This piece joins a robotic mower's drive wheel and gearmotor to a 5 mm chassis wall, whose outer face is the datum; 800 are needed a year. The gearbox, 70 mm across, comes through the wall up to the datum, with a pilot 50 mm wide and 3 mm high and four M5 threads on a 62 mm circle, and the wall has four M5 nuts on an 86 mm circle, turned 45 degrees to those. Outward on the same axis it must hold two 20 x 42 x 12 bearings at 32 to 44 and 52 to 64 mm and a 30 x 42 x 7 shaft seal at 68 to 75 mm, and end short of the turning wheel hub at 78 mm, while the tyre loads it with up to 480 N, 98 mm out, and 25 N m of torque, in wet grass.

Everything here shares one axis, so I turn the carrier from aluminium 6061 bar. A recess of 50.02 mm centres the gearbox, and one bore of 41.99 mm takes both bearings and the seal. The inner bearing stands on a shoulder at 32 mm, where the bore narrows to 34 mm. A circlip groove from 64 mm holds the outer one.

The barrel is 52 mm across because the gearbox screws' heads reach in to a 53.5 mm circle. At the flange the wheel's load gives 480 x 89 = 43 N m, under 4 MPa in that section, so strength doesn't set the size. The wall is still 3.75 mm under the groove.

The flange is 100 mm across and 9 mm thick, with eight 5.5 mm holes for the two screw circles. The torque loads each chassis screw with 25 / (4 x 0.043) = 145 N. The barrel ends at 76 mm, 2 mm short of the hub.

The part in FreeCAD (millimetres):

```python
"""Bearing carrier."""

import math
import FreeCAD as App
import Part
from FreeCAD import Vector

AXLE_D = 20


def chamfered(points):
    """An outline (radius, z) in which a corner with a third number is chamfered by that much."""
    out = []
    for k, p in enumerate(points):
        cut = lambda q: tuple(a + (b - a) * p[2] / math.dist(p[:2], q[:2]) for a, b in zip(p[:2], q))
        out += [cut(points[k - 1]), cut(points[(k + 1) % len(points)])] if len(p) > 2 else [p]
    return out


def half_section(points):
    outline = [Vector(r, 0, z) for r, z in chamfered(points)]
    return Part.Face(Part.makePolygon(outline + outline[:1]))


def circle_of(radius, count, start=0):
    return [(radius * math.cos(t), radius * math.sin(t)) for t in (math.radians(start + 360 * k / count) for k in range(count))]


GEARBOX_PILOT = 50
GEARBOX_SCREWS = circle_of(31, 4)
CARRIER_SCREWS = circle_of(43, 4, 45)
CARRIER_FLANGE = 9
WHEEL_BEARING, WHEEL_BEARING_Z = (AXLE_D, 42, 12), (32, 52)         # 6004-2RS
CIRCLIP_GROOVE = (44.5, 64, 65.85)      # DIN 472: diameter, and its two sides
CARRIER_BORE = WHEEL_BEARING[1] - 0.01
CARRIER = [(GEARBOX_PILOT / 2 + 0.01, 0, 0.5), (50, 0, 0.5), (50, CARRIER_FLANGE, 0.5), (26, CARRIER_FLANGE), (26, 76, 1), (CARRIER_BORE / 2, 76, 1),
           (CARRIER_BORE / 2, CIRCLIP_GROOVE[2]), (CIRCLIP_GROOVE[0] / 2, CIRCLIP_GROOVE[2]), (CIRCLIP_GROOVE[0] / 2, CIRCLIP_GROOVE[1]), (CARRIER_BORE / 2, CIRCLIP_GROOVE[1]),
           (CARRIER_BORE / 2, WHEEL_BEARING_Z[0]), (17, WHEEL_BEARING_Z[0]), (17, 3.5), (GEARBOX_PILOT / 2 + 0.01, 3.5)]

carrier = half_section(CARRIER).revolve(Vector(0, 0, 0), Vector(0, 0, 1), 360)
for x, y in GEARBOX_SCREWS + CARRIER_SCREWS:
    carrier = carrier.cut(Part.makeCylinder(2.75, CARRIER_FLANGE + 2, Vector(x, y, -1)))

result = carrier
Part.show(result)
```
